Background: a drill rig stands on hydraulic jacks. Each front jack hangs inside a square leg, with its flange bolted onto a collar at the leg's top. This part ties the collar's outer edge to the leg.

Requirements:
- The leg is 150 mm square with a 10 mm wall.
- The collar is 200 mm square and 25 thick, centred on the leg, so it overhangs by 25. Nothing may stand above its top face, where the jack's flange sits.
- The jack pushes 165 kN. Four bolts at ±72 mm pass this to the collar as an upward pull, so the two outer ones pull 82 kN.
- There are 130 mm free outward from the leg's face.
- Splashing mud and water.
- 80 a year, one on each of two legs per rig.

The pull is upward at an overhanging edge, so the part should grip that edge from below and from the side and lead the force down the leg. A flat rib does it: 12 mm S355, laser-cut and welded on.

A notch of 25 × 25 mm fits round the collar's edge. The rib's top finishes level with the collar, leaving the jack's flange its seat. It stands 70 mm out from the leg and runs 190 mm down, tapering to 15 mm at the foot so that the stiffness fades out along the wall.

If the rib took all 82 kN by itself, the section just under the collar, 70 × 12 mm, would see about 98 MPa on average. The pull enters at the notch, though, about 16 mm nearer the leg than the section's middle, and that bending adds some 134 MPa. The edge at the leg would then see about 230 MPa, still under the 355 at which S355 yields. In fact the leg's wall, almost in line with the bolts, takes much of it.

The model, in OpenSCAD:

```openscad
// Collar rib. On the outer side of a front leg, round the collar's edge.

$fn = 96;

LEG_W = 150;
JACK_COLLAR_T = 25;
JACK_FLANGE = 200;
STEP_T = 12;

edge = (JACK_FLANGE - LEG_W) / 2;

function xy(c) = [c[0], c[1]];
function unit(v) = v / norm(v);

// The arc of radius r that rounds corner q between its neighbours a and b.
function arc(a, q, b, r) =
    let (
        u = unit(a - q),
        v = unit(b - q),
        half = acos(u * v) / 2,
        centre = q + unit(u + v) * r / sin(half),
        start = q + u * r / tan(half) - centre,
        from = atan2(start[1], start[0]),
        sweep = -sign(cross(u, v)) * (180 - 2 * half),
        steps = ceil($fn / 4)
    )
    [for (i = [0 : steps])
        let (t = from + sweep * i / steps)
        centre + r * [cos(t), sin(t)]];

// A polygon whose corners [x, y, r] are rounded.
module outline(corners) {
    n = len(corners);
    polygon([
        for (i = [0 : n - 1])
            let (c = corners[i])
            each len(c) > 2
                ? arc(xy(corners[(i + n - 1) % n]), xy(c), xy(corners[(i + 1) % n]), c[2])
                : [c]
    ]);
}

rotate([90, 0, 90])
    linear_extrude(height = STEP_T, center = true)
        outline([
            [0, -JACK_COLLAR_T],
            [0, -190],
            [15, -190],
            [70, -JACK_COLLAR_T, 20],
            [70, 0, 6],
            [edge, 0],
            [edge, -JACK_COLLAR_T]
        ]);
```
